A toy robot's head turns on this piece, which plugs into the body's deck and carries the first hinge of the neck. Taking the deck's top and the swivel axis as zero, a 5 mm bore runs down to −9.5 mm, with open room below it to −11.8; ahead of it an arc slot, 3.3 mm wide at 5.6 mm radius, can stop the swivel at 45 degrees each way; the hinge axis lies at +6.3 mm, where a fork with a 3.3 mm gap and rounded ends of 3.7 mm radius swings on a 3.9 mm pin whose sprung pads press in a 4 mm eye. The 20 g head must stay where it is turned, yet come off with a firm pull; the yearly need is 200,000.

The stem has to catch, rub and let go. It is 4.9 mm thick and split by a 1.2 mm slit for nearly its whole length, since long legs bend gently. Barbs stand 0.3 mm over the bore and snap in below it. Their upper sides slope, so a firm pull closes them.

Separate pads, just above the barbs, are bent in by 0.1 mm in the bore. That is the swivel's friction. The lasting stress is about 3 × 2200 × 1.0 × 0.1 / 7.9² = 11 MPa, low enough for ABS, though some friction will fade with time.

A 15 mm disc, 2.2 mm thick, steadies the piece on the deck and stays 0.4 mm under the fork's ends. A 3 mm peg below it runs in the arc slot. The lug is 3 mm thick.

It is injection moulded lying down, with the parting through both legs, so that blades form the slit and a pin the eye.

CAD program (build123d, mm):

```python
"""Neck base. Its split stem snaps under the deck's boss. A pad on each long leg rubs in the bore and keeps the swivel's setting. z = 0 is the deck."""

from build123d import *

HOLE = 4
LEAD_IN = 0.3
DRAFT = 1
SLIP = 0.1
RIB_RAMP = 0.4
BARB, BARB_L = 0.3, 1.7  # a split pin's catch behind its hole, and its length with the lead-in
DECK_Z = 65
NECK_Z = 71.3
NECK_W = 16
NECK_DISC = (15, 2.2)
LUG_T, LUG_R = 3, 3.7
STEM_D, STEM_L, STEM_SLIT_W = 5, 9.5, 1.2  # the swivel's bore, and the slit between the stem's legs
STEM_PAD, STEM_PAD_L, STEM_ROOT = 0.1, 1.8, 0.5  # by how much the bore bends each leg; the legs' root under the deck
STOP_PIN_D, STOP_PIN_R, STOP_PIN_L = 3, 5.6, 1.8  # ends the swivel before the motor's leads, which run from the body up to the head, wind up
UP, DOWN = (Align.CENTER, Align.CENTER, Align.MIN), (Align.CENTER, Align.CENTER, Align.MAX)


def outline(*points):
    return Face(Wire.make_polygon(points))


def symmetric(*half):
    """An outline that is given by its right half, from the bottom up."""
    return outline(*half, *[(-x, y) for x, y in reversed(half)])


def turned(*points):
    """A solid of revolution about z from (radius, z) points."""
    return Solid.revolve(Plane.XZ * outline(*points), 360, Axis.Z)


def peg(diameter, length):
    r = diameter / 2
    return turned((0, 0), (r, 0), (r, length - 2 * LEAD_IN), (r - LEAD_IN, length), (0, length))


def leg_pads(diameter, profile):
    """What stands out along x on the two legs of a split pin, from (radius, z) points. It is narrow, and passes a round hole when the legs close."""
    (_, start), (_, end) = profile[0], profile[-1]
    with BuildPart() as pads:
        with BuildSketch(Plane.XY.offset(start)):
            SlotOverall(2 * max(r for r, _ in profile) + 0.02, diameter - 0.1)
        extrude(amount=end - start)
        add(turned((0, start), *profile, (0, end)), mode=Mode.INTERSECT)
    return pads.part


def barbed_stem(hole, seat, legs, slit, back=0):
    """A split pin on z = 0 that snaps behind a hole which ends at z = seat. With back, the barbs slope by so much, and a firm pull frees them."""
    r, crest, end = (hole - SLIP) / 2, hole / 2 + BARB, seat + BARB_L
    with BuildPart() as stem:
        add(peg(hole - SLIP, end))
        add(leg_pads(hole - SLIP, ((r - 0.05, seat), (crest, seat + back), (crest, seat + back + 0.25), (r - LEAD_IN - 0.05, end))))
        with Locations((0, 0, end)):
            Box(slit, 2 * hole, legs, align=DOWN, mode=Mode.SUBTRACT)
    return stem.part


def lug(height, foot):
    """A hinge lug on z = 0, with its eye's centre at the given height."""
    with BuildPart() as eye:
        with BuildSketch(Plane.XZ):
            add(symmetric((foot / 2, 0), (LUG_R, height)))
            with Locations((0, height)):
                Circle(LUG_R)
            Rectangle(2 * foot, LUG_R, align=(Align.CENTER, Align.MAX), mode=Mode.SUBTRACT)
        extrude(amount=LUG_T, both=True)
        with BuildSketch():
            Rectangle(2 * foot, LUG_T + 0.1)
        extrude(amount=height + LUG_R + 1, taper=DRAFT / 2, mode=Mode.INTERSECT)
    return eye.part


height, r, crest = NECK_Z - DECK_Z, (STEM_D - SLIP) / 2, STEM_D / 2 + STEM_PAD
legs, pad = STEM_L + BARB_L - STEM_ROOT, STEM_L - 0.2
with BuildPart() as base:
    Cylinder(NECK_DISC[0] / 2, NECK_DISC[1], align=UP)
    fillet(base.edges().group_by(Axis.Z)[-1], 0.5)
    with BuildSketch(Plane.XZ):
        Rectangle(2 * NECK_DISC[0], NECK_DISC[1], align=(Align.CENTER, Align.MIN))
    extrude(amount=NECK_DISC[0], both=True, taper=DRAFT / 2, mode=Mode.INTERSECT)
    with Locations((0, 0, NECK_DISC[1] / 2)):
        add(lug(height - NECK_DISC[1] / 2, 2 * LUG_R + 0.6))
        Cylinder(r, NECK_DISC[1] / 2, align=DOWN)
        with Locations(Location((-STOP_PIN_R, 0), (180, 0, 0))):
            add(peg(STOP_PIN_D, STOP_PIN_L + NECK_DISC[1] / 2))
    with BuildPart(mode=Mode.PRIVATE) as stem:
        add(barbed_stem(STEM_D, STEM_L, legs, STEM_SLIT_W, back=0.25))
        add(leg_pads(2 * r, ((r - 0.05, pad - STEM_PAD_L), (crest, pad - STEM_PAD_L + RIB_RAMP), (crest, pad - RIB_RAMP), (r - 0.05, pad))))
        with Locations((0, 0, STEM_ROOT)):
            Box(STEM_SLIT_W, 2 * STEM_D, legs, align=UP, mode=Mode.SUBTRACT)
    add(Rot(180, 0, 0) * stem.part)
    with Locations(Location((0, 0, height), (90, 0, 0))):
        Cylinder(HOLE / 2, NECK_W, mode=Mode.SUBTRACT)

result = base.part
```
